At the front of a spin coater's deck, this part holds the lid's guard lock and the adjustable M5 bolt on which the closing lid lands. From the deck's top face and the midpoint between its two M5 clearance holes, which lie 22 mm apart from front to back, the bolt stands 2 mm to the front with its head's top at 113 mm, and the lock, 36 mm wide and leaning 10° with the tongue's path, has M4 screws 72.5 mm up and 4.1 mm to the rear, and 28.2 mm up and 11.9 mm to the rear, in the side face that is on the right seen from the front, 10 mm from the holes' line. A 100 N pull on the shut lid's handle lifts the lock with 92 N, 11.5 mm out from that face; the deck's kerb ends 26 mm in front of the midpoint and 22 mm behind it, solvent may splash; 200 a year.

A plain length of 40 × 20 mm flat bar does everything here, so I saw it to 100 mm, round the two 40 mm edges of each end by 1 mm, and drill and tap it in a jig.  The lock's lean is in the position of its two holes, and the bar itself stays square.

The 20 mm thickness puts the lock's face where it belongs, and leaves 5 mm of metal behind the M4 holes. The 40 mm depth holds the lower lock screw 8 mm from the edge and still fits on the kerb.

The pull on the lock tries to tip the pillar about the far edge of its foot. That loads the two foot screws with 92 × 30.5 / 9 = 312 N together, little for two M5 threads. Bending in the bar is about 1 MPa, so aluminium is ample.

The top lies 13 mm below the landing height. The bolt's head and lock nut fit in there, with almost 5 mm left to lower the bolt.

The model, in build123d:

```python
"""Lock pillar, upright, with its front toward -Y.

The midpoint between the deck's two holes is at x = 0, y = -188, and the deck's top face at z = 5.
"""

from build123d import *

M4 = (4, 0.7, 12, 3.3, 15)
M5 = (5, 0.8, 15, 4.2, 18)
KERB = 5
HINGE_Y = 190
BARREL = 16
POST_T = 40
POST_R = 1
POST_SCREWS = (96, 24)
POST_Y = (POST_T - BARREL) / 2
LOCK_Y = -190
LOCK_Z = 112
LOCK_LEAN = 10
LOCK_SCREWS = (-35, -80)
TONGUE_SCREWS = (18, 31)
PILLAR = (20, 40, 100)
PILLAR_Y = -188
PILLAR_PITCH = 22
STRIKER = (40, 30, 40)
LOCK_FRAME = Pos(0, LOCK_Y, LOCK_Z) * Rot(LOCK_LEAN, 0, 0)
UP = (Align.CENTER, Align.CENTER, Align.MIN)
CUT = Mode.SUBTRACT


def barrel(d, z0, z1, mode=Mode.ADD, at=(0, 0)):
    """Adds or cuts a cylinder between two heights."""
    with Locations((*at, min(z0, z1))):
        Cylinder(d / 2, abs(z1 - z0), align=UP, mode=mode)


def tapped(d, pitch, deep, core, drilled):
    """Cuts a tapped hole down from each current location."""
    barrel(d, 0, -deep, CUT)
    barrel(core, 0, -drilled, CUT)


def grid(pitch_x, pitch_y, at=(0, 0)):
    return [(at[0] + i * pitch_x / 2, at[1] + j * pitch_y / 2) for i in (-1, 1) for j in (-1, 1)]


def pair(pitch, at=(0, 0), upright=False):
    return [(at[0], at[1] + s * pitch / 2) if upright else (at[0] + s * pitch / 2, at[1]) for s in (-1, 1)]


def facing(x, y, z, way):
    return Plane((x, y, z), z_dir=way).location


POST_FEET = grid(*POST_SCREWS, (0, HINGE_Y + POST_Y)) + pair(PILLAR_PITCH, (0, PILLAR_Y), upright=True)
LOCK_HOLES, TONGUE_HOLES = [[(LOCK_FRAME * Pos(size[0] / 2, 0, z)).position for z in along] for size, along in ((PILLAR, LOCK_SCREWS), (STRIKER, TONGUE_SCREWS))]

with BuildPart() as pillar:
    with BuildSketch(Plane.XZ.offset(-PILLAR_Y)), Locations((0, KERB + PILLAR[2] / 2)):
        RectangleRounded(PILLAR[0], PILLAR[2], POST_R)
    extrude(amount=PILLAR[1] / 2, both=True)
    with Locations(Pos(0, LOCK_Y, KERB + PILLAR[2]), *[facing(x, y, KERB, (0, 0, -1)) for x, y in POST_FEET[4:]]):
        tapped(*M5)
    with Locations(*[facing(*p, (1, 0, 0)) for p in LOCK_HOLES]):
        tapped(*M4)

result = pillar.part
```
